A powder feeder's screw is carried at one end only. This shaft joins it to two bearings and a belt pulley. Distances run from the screw-side face of the first bearing, positive toward the pulley.

- Screw: tube 34.925 mm outside, 28.575 mm bore, ending at −88 mm. With its flight it weighs 3.3 kg and must run true. The flight runs on along the shaft to −37 mm and is stitch-welded to it.
- Two lip seals for a 35 h11 shaft, at −33 to −25 and −15 to −7 mm. They are pushed on from the pulley end.
- Bearings 25 x 52 x 15 mm at 0 and 84 mm, with a loose spacer between their inner rings.
- Pulley: bore 24 mm, from 112 to 160 mm, key 8 x 7 x 32 mm, with a spacer behind it. One M10 end bolt clamps the whole row.
- Torque 29 N·m; belt pull about 0.9 kN at 143 mm; 726 rpm.
- The screw end touches food powder and is washed.
- 20 a year.

The powder end must not rust, and the seals need a smooth surface. Ground 304 bar of 34.925 mm gives both: it lies within 35 h11, so the seals run on the bar as bought. The rest is turned, and the keyway milled.

A spigot of 28.3 mm enters the screw's tube for 50 mm and guides it for welding. Its play of 0.25 mm can put the far end, 0.8 m away, out by about 4 mm, so the welded screw is straightened to 0.3 mm. Behind it a 45° groove, 2.5 mm deep, makes room for the weld.

A short cone leads the seals on. The bearing seats are 25.01 mm for a light press fit. Between them the shaft drops to 24.5 mm, so the first bearing is pressed over two short seats and not over the whole length. The pulley seat is 24 mm and ends 1 mm inside the pulley, so the end bolt clamps the pulley and not the shaft.

At the keyway, counting only a 20 mm core, bending of 26 MPa and shear of 18 MPa combine to about 41 MPa. That is low for 304.

The part in FreeCAD (millimetres):

```python
"""Drive shaft, along x toward the pulley. The brief's zero, the screw-side face of the first bearing, is at x = 256."""

import FreeCAD as App
import Part
from FreeCAD import Vector

TAP_DRILL = {5: 4.2, 6: 5, 8: 6.8, 10: 8.5, 12: 10.2, 14: 12, 16: 14.5}
SCREW_ROOT = 34.925
CORE_WALL = 3.175
SHAFT_TAP = (10, 24)
SPIGOT_D, SPIGOT_X, WELD_GROOVE = SCREW_ROOT - 2 * CORE_WALL - 0.25, (118, 168), 2.5
SPIGOT = [(SPIGOT_D - 2, SPIGOT_X[0]), (SPIGOT_D, SPIGOT_X[0] + 1), (SPIGOT_D, SPIGOT_X[1]), (SCREW_ROOT - 2 * WELD_GROOVE, SPIGOT_X[1]), (SCREW_ROOT, SPIGOT_X[1] + WELD_GROOVE)]
SEAT_D = 25.01
BEARING_X = (256, 340)
SHAFT_END = 416
PULLEY_BORE = 24
SHAFT_STEPS = [(SCREW_ROOT, BEARING_X[0] - 5), (31.5, BEARING_X[0]), (SEAT_D, BEARING_X[0]), (SEAT_D, BEARING_X[1] + 13), (PULLEY_BORE, BEARING_X[1] + 15),
               (PULLEY_BORE, SHAFT_END - 2), (PULLEY_BORE - 2, SHAFT_END - 1)]  # diameter and place, from the cone that leads the seals on
SHAFT_RELIEF = [(SEAT_D, BEARING_X[0] + 18), (24.5, BEARING_X[0] + 20), (24.5, BEARING_X[1] - 5), (SEAT_D, BEARING_X[1] - 3)]
PULLEY_WIDE = 48
KEY = (32, 8, 7)
KEY_SEAT = 4


def tap(d, depth, x):
    """A blind thread into the shaft's end at x, with its tap drill running on to a point."""
    r, drilled = TAP_DRILL[d] / 2, depth + d / 2
    return turned([(0, x), (d / 2, x), (d / 2, x - depth), (r, x - depth), (r, x - drilled), (0, x - drilled - 0.6 * r)])


def turned(points):
    """Revolves (radius, x) points about x."""
    profile = Part.makePolygon([Vector(x, r, 0) for r, x in points + points[:1]])
    return Part.Face(profile).revolve(Vector(0, 0, 0), Vector(1, 0, 0), 360)


def keyway(d, x):  # DIN 6885
    r, z = KEY[1] / 2, d / 2 - KEY_SEAT
    a = KEY[0] / 2 - r
    outline = Part.Wire([
        Part.LineSegment(Vector(x - a, -r, z), Vector(x + a, -r, z)).toShape(),
        Part.Arc(Vector(x + a, -r, z), Vector(x + a + r, 0, z), Vector(x + a, r, z)).toShape(),
        Part.LineSegment(Vector(x + a, r, z), Vector(x - a, r, z)).toShape(),
        Part.Arc(Vector(x - a, r, z), Vector(x - a - r, 0, z), Vector(x - a, -r, z)).toShape(),
    ])
    return Part.Face(outline).extrude(Vector(0, 0, KEY[2]))


steps = [(0, SPIGOT_X[0]), *SPIGOT, *SHAFT_STEPS[:3], *SHAFT_RELIEF, *SHAFT_STEPS[3:], (0, SHAFT_END - 1)]

result = (
    turned([(d / 2, x) for d, x in steps])
    .cut(keyway(PULLEY_BORE, SHAFT_END - PULLEY_WIDE / 2))
    .cut(tap(*SHAFT_TAP, SHAFT_END - 1))
)
Part.show(result)
```
